A kiosk hands out cups through a box behind a rising shutter. When the shutter is up, this part must bar the way from the box into the machine. When it is down, the way must be free for the arm that brings the cup.

Datum, shutter down: x from the box's open left side, y back from the shutter's rear face, z from the box floor.

- The shutter has M3 threads at x 7, z -8.5 and 211.5. It rises 195 mm and carries this part.
- The box spans x 0 to 202.5 and z -1.5 to 197 over its 1.5 mm sheet; its rear face is at y 105.5. The left side is open from y 12 back.
- A slot in its rear wall, x -10 to 95 and z 24.5 to 66.5, lets the arm in. Its fork and the cup pass the open left side between y 18 and 99.
- A shutter guide fills x below -4, back to y 4.5.
- Other machinery passes at y 122.
- Drive force is 30 N, so keep it light.
- Food area; 200 a year.

Two openings have to close together, the box's left side and the slot in its rear. One folded screen covers both. Its left wall stands 2 mm outside the box, its rear wall 1.5 mm behind it, and a 15 mm return hooks round the right side.

The screen is 203 mm high. With the shutter down its top is at z -3.5, below the floor, so the arm's way is free. Raised 195 mm, it spans -11.5 to 191.5 and leaves a 4 mm gap at the top.

It needs a hanger. A narrow angle runs up the shutter's full height with a 16.5 mm tab for the two M3 screws. It stays in front of the left opening when the shutter is down, but reaches back only to y 15.5, 2.5 mm short of the arm's fork. Its outer face is at x -3.5, so it passes the guide by 0.5 mm. This is the tightest place and has to be checked when fitting.

In 1.5 mm 5052 aluminium the piece weighs about 0.3 kg, 3 N of the 30 N drive. It is laser-cut and folded, with no coating to chip near food.

The model, in build123d:

```python
"""Inner gate, drawn with the shutter down in the kiosk's coordinates: the brief's datum lies at x 577, y 6.5, z 626.5, with the same axes."""

import math
from functools import cache
from build123d import *

T = 1.5  # sheet thickness; every bend's inside radius is one thickness
CLEAR = {3: 3.4, 4: 4.5, 5: 5.5, 6: 6.6, 8: 9}
SHUTTER_Z = (612, 845)
SHUTTER_T = 3
SHUTTER_Y = 2 * T + 0.5
GATE_X, GATE_Y, GATE_Z, GATE_TAB, GATE_STILE = (573.5, 783), 115, (420, 623), 590, 22
X, Y, Z = Vector(1, 0, 0), Vector(0, 1, 0), Vector(0, 0, 1)
CUT = Mode.SUBTRACT


def outline(*corners):
    """A face through corners (u, v) or (u, v, radius)."""
    marks = []
    for i, corner in enumerate(corners):
        p, before, after = (Vector(*c[:2]) for c in (corner, corners[i - 1], corners[(i + 1) % len(corners)]))
        a, b, r = (before - p).normalized(), (after - p).normalized(), corner[2] if len(corner) > 2 else 0
        half = math.acos(max(-1, min(1, a.dot(b)))) / 2
        marks.append((p + a * (r / math.tan(half)), p + (a + b).normalized() * (r / math.sin(half) - r), p + b * (r / math.tan(half))) if r > 0 else (p, None, p))
    edges = []
    for (start, middle, end), following in zip(marks, marks[1:] + marks[:1]):
        if middle is not None:
            edges.append(Edge.make_three_point_arc(start, middle, end))
        if (following[0] - end).length > 1e-6:
            edges.append(Edge.make_line(end, following[0]))
    face = Face(Wire(edges))
    return face if face.normal_at().Z > 0 else -face


def disc(d, centre=(0, 0)):
    return Face(Wire.make_circle(d / 2, Plane((*centre, 0))))


def folded(path, t, radius=None):
    """The section of a bent sheet: one face runs along the path, the metal lies to its left. A third number is that bend's inside radius."""
    points = [Vector(*p[:2]) for p in path]
    lefts = [Z.cross(b - a).normalized() for a, b in zip(points, points[1:])]
    near, far = [path[0]], [tuple(points[0] + lefts[0] * t)[:2]]
    for corner, p, a, b in zip(path[1:], points[1:], lefts, lefts[1:]):
        r, turns_left = corner[2] if len(corner) > 2 else radius or t, a.cross(b).Z > 0
        q = p + (a + b) * (t / (1 + a.dot(b)))
        near.append((p.X, p.Y, r + t * turns_left))
        far.append((q.X, q.Y, r + t * (not turns_left)))
    return outline(*near, path[-1], tuple(points[-1] + lefts[-1] * t)[:2], *far[::-1])


def slab(faces, axis, start, end, mode=Mode.ADD):
    """Extrudes sketches along "x" (drawn in y, z), "y" (drawn in x, z) or "z"."""
    plane, way = {"x": (Plane.YZ, X), "y": (Plane.XZ, Y), "z": (Plane.XY, Z)}[axis]
    place = Location(way * min(start, end)) * plane.location
    faces = faces if isinstance(faces, list) else faces.faces()
    add([Solid.extrude(face.moved(place), way * abs(end - start)) for face in faces], mode=mode)


def holes(centres, d, axis, start, end):
    slab([disc(d, c) for c in centres], axis, start, end, CUT)


GATE_SCREWS = [(GATE_TAB - 6, z) for z in (SHUTTER_Z[0] + 6, SHUTTER_Z[1] - 7)]


@cache
def make_inner_gate():
    (x0, x1), face = GATE_X, SHUTTER_Y + SHUTTER_T
    with BuildPart() as gate:
        slab(folded([(x1, GATE_Y - 15), (x1, GATE_Y), (x0, GATE_Y), (x0, face + 2 * T)], T), "z", *GATE_Z)
        slab(folded([(x0, GATE_STILE), (x0, face), (GATE_TAB, face)], T), "z", *SHUTTER_Z)
        holes(GATE_SCREWS, CLEAR[3], "y", face, face + T)
    return gate.part


result = make_inner_gate()
```
